To lift a full filter basket out of a robot, the owner needs a fold-away carrying handle on its cover. Datum is the middle of the hinge line.

Two upright ribs of the cover carry the hinge. Their outer faces are 90.4 mm apart, and each has a 4.3 mm hole for a 4 x 10 mm grooved pin. From 34 mm either side of the hinge, the ribs' tops lie 4 mm below the hinge line, and they run 70 mm both ways. The handle should rest on them when folded to either side. Under the robot's shut lid there are 5 mm above the hinge line. The cover's plate lies 10 mm below it, and a cross rib 5 mm high stands on the plate right under the hinge line.

Raised, it must leave room for four fingers, at least 80 x 35 mm. The load is 43 N, in wet and often gloved hands. 30,000 a year.

Folded flat, the handle has only 4 mm below its hinge line and 5 mm above, so its arms and bar are 8 mm deep and symmetrical. It lies on the ribs either way.

Acetal, injection moulded, is strong and grips the grooved pins, which turn in the cover's holes. The arms stand 91 mm apart, 0.3 mm clear of each rib, and thicken into hubs that hold 7 mm of each pin. The bar lies 36 mm above the hinge, which leaves 46 mm over the plate and 41 mm over its cross rib.

A flat 3 mm bar would bend. A web 2.6 mm thick therefore stands 8 mm out from it, away from the fingers, and makes a T-section. With 43 N at the middle, the bending is 43 x 91 / 4 = 980 N mm, or about 15 MPa, a quarter of what acetal bears. The mould parts at mid-depth, and two slides form the pin holes.

CAD program (FreeCAD, mm):

```python
"""Basket bail, drawn folded toward -x. Origin on the middle of its hinge line. Raised, it leaves 41 by 85 for the hand, over the cover's cross rib and between its two upright ribs; it folds either way on to the upright ribs."""

import math
import FreeCAD as App
import Part
from FreeCAD import Vector

SIDES = (-1, 1)  # right, left
Y = Vector(0, 1, 0)
Z = Vector(0, 0, 1)
WALL = 3
SPINE_Y = 44
SPINE_T = 2.4
BAIL_T, BAIL_R, BAIL_HUB, BAIL_PIN = 8, 36, 7, (4, 10)
BAIL_Y = SPINE_Y + SPINE_T / 2 + 0.3


def slope(degrees):
    return math.tan(math.radians(degrees))


def polar(r, degrees, z=0):
    return Vector(r * math.cos(math.radians(degrees)), r * math.sin(math.radians(degrees)), z)


def pin(d, at, length, axis=Z, draft=1):
    """A round boss or hole, d across at its root, that narrows along the axis."""
    if draft:
        return Part.makeCone(d / 2, d / 2 - length * slope(draft), length, at, axis)
    return Part.makeCylinder(d / 2, length, at, axis)


def plan(z, x0, x1, y0, y1, r=0):
    """The edges of a rectangle at height z; its corners have radius r."""
    if not r:
        points = [Vector(x0, y0, z), Vector(x1, y0, z), Vector(x1, y1, z), Vector(x0, y1, z)]
        return [Part.LineSegment(a, b).toShape() for a, b in zip(points, points[1:] + points[:1])]
    corners = [Vector(x1 - r, y0 + r, z), Vector(x1 - r, y1 - r, z), Vector(x0 + r, y1 - r, z), Vector(x0 + r, y0 + r, z)]
    arcs = [[c + polar(r, 90 * k + t) for t in (-90, -45, 0)] for k, c in enumerate(corners)]
    return [e for a, b in zip(arcs, arcs[1:] + arcs[:1]) for e in (Part.Arc(*a).toShape(), Part.LineSegment(a[2], b[0]).toShape())]


def pad(x, y, z, r=0, draft=1):
    """A rib, pad or pocket over the ranges x and y that narrows from z[0] to z[1]."""
    (x0, x1), (y0, y1), d = sorted(x), sorted(y), abs(z[1] - z[0]) * slope(draft)
    root = plan(z[0], x0, x1, y0, y1, r)
    tip = plan(z[1], x0 + d, x1 - d, y0 + d, y1 - d, r and max(r - d, 0.5))
    faces = [Part.Face(Part.Wire(root)), Part.Face(Part.Wire(tip))]
    for a, b in zip(root, tip):
        a0, a1 = [v.Point for v in a.Vertexes]
        b0, b1 = [v.Point for v in b.Vertexes]
        if isinstance(a.Curve, Part.Circle):
            faces.append(Part.LineSegment(a0, b0).toShape().revolve(a.Curve.Center, Z, 90))
        else:
            faces.append(Part.Face(Part.makePolygon([a0, a1, b1, b0, a0])))
    solid = Part.Solid(Part.Shell(faces))
    if solid.Volume < 0:
        solid.reverse()
    return solid


def about(middle, half):
    return middle - half, middle + half


outer, half = BAIL_Y + WALL, BAIL_T / 2
pads = []
for up in SIDES:
    pads += [pad((-BAIL_R - WALL, 0), (s * BAIL_Y, s * outer), (0, up * half)) for s in SIDES]
    pads += [pad((-BAIL_R - WALL, -BAIL_R), about(0, outer), (0, up * half)), pad((-BAIL_R - 11, -BAIL_R - 1), about(0, outer), (0, up * 1.3), 1)]
bail = pads[0].multiFuse(pads[1:]).removeSplitter()

# The arms stop at the round of the hubs
bail = bail.cut(pin(BAIL_T + 0.4, Vector(0, -60, 0), 120, Y, 0))
bail = bail.multiFuse([pin(BAIL_T + 0.4, Vector(0, y, 0), BAIL_HUB, Y, 0) for y in (-BAIL_Y - BAIL_HUB, BAIL_Y)])
bail = bail.cut(pin(BAIL_PIN[0], Vector(0, -60, 0), 120, Y, 0))
for s in SIDES:
    bail = bail.cut(pin(BAIL_PIN[0] + 1, Vector(0, s * (BAIL_Y + BAIL_HUB), 0), 0.6, Y * -s, 45))

result = bail
Part.show(result)
```
